- One side of a parallelogram that keeps a robot's tool upright while the upper arm swings.
- Its two pivots are 220 mm apart, the same as the upper arm's. The line between them stays at least 31.8 mm from the arm's own line.
- Each pivot is a 5 mm shoulder screw with 6 mm between seat and head. It carries a 5 × 13 × 4 mm ball bearing whose 15 mm flange, 1 mm thick, lies on the head's side. A spacer ring, 7.5 mm across and 2 mm thick, lies between seat and bearing.
- It moves in a 7 mm gap between the arm's flank and the turret's wall.
- Load: 1.25 kg hangs 58 mm ahead of the wrist, 0.71 Nm. At the worst angle that is a pull of 22 N. A knock can reverse it.
- Indoor use. 100 a year.

With 22 N to carry, strength doesn't size this part; bearings and gap do. It is laser-cut from 4 mm 6061 plate. In the 7 mm gap that leaves 1 mm to the turret's wall and 2 mm to the arm.

The ends are 19 mm round, so 3 mm of metal surrounds each bearing. The pull's stress there is 22 N / 24 mm², about 1 MPa. The press fit adds up to 80 MPa (69,000 × 0.015 / 13), under a third of the 276 MPa at which 6061-T6 yields. Between them the rod is 12 mm wide. If a knock pushes on it, it buckles only at about 900 N (π² × 69,000 × 64 / 220²).

Length is what matters: 0.1 mm of error at a 32 mm lever tilts the tool by 0.2°. Laser-cut holes alone won't do, and a reamer would follow them and keep their error. So the laser leaves both holes 1 mm small, and the seats are bored in one clamping on a mill, 0.015 mm under 13 for a press fit. The flanges stop the bearings against the rod's face.

The part in FreeCAD (millimetres):

```python
"""Level rod."""

import math

import FreeCAD as App
import Part
from FreeCAD import Vector

UPPER_L = 220
LINK_T = 4
LEAD_IN = 0.3
PRESS = 0.015


def bore(shape, points, d, depth):
    """A seat with a lead-in at its mouth."""
    for p in points:
        shape = shape.cut(Part.makeCylinder(d / 2, depth, p - Vector(0, 0, depth)))
        shape = shape.cut(Part.makeCone(d / 2, d / 2 + LEAD_IN, LEAD_IN, p - Vector(0, 0, LEAD_IN)))
    return shape


length = UPPER_L
end_r = 9.5
waist = 12

# Where the straight sides meet the round ends
half = waist / 2
neck = math.sqrt(end_r ** 2 - half ** 2)

a = Vector(neck, -half, 0)
b = Vector(length - neck, -half, 0)
c = Vector(length - neck, half, 0)
d = Vector(neck, half, 0)
profile = Part.Wire([
    Part.LineSegment(a, b).toShape(),
    Part.Arc(b, Vector(length + end_r, 0, 0), c).toShape(),
    Part.LineSegment(c, d).toShape(),
    Part.Arc(d, Vector(-end_r, 0, 0), a).toShape(),
])

link = Part.Face(profile).extrude(Vector(0, 0, LINK_T))
link = bore(link, [Vector(0, 0, LINK_T), Vector(length, 0, LINK_T)], 13 - PRESS, LINK_T)

result = link
Part.show(result)
```
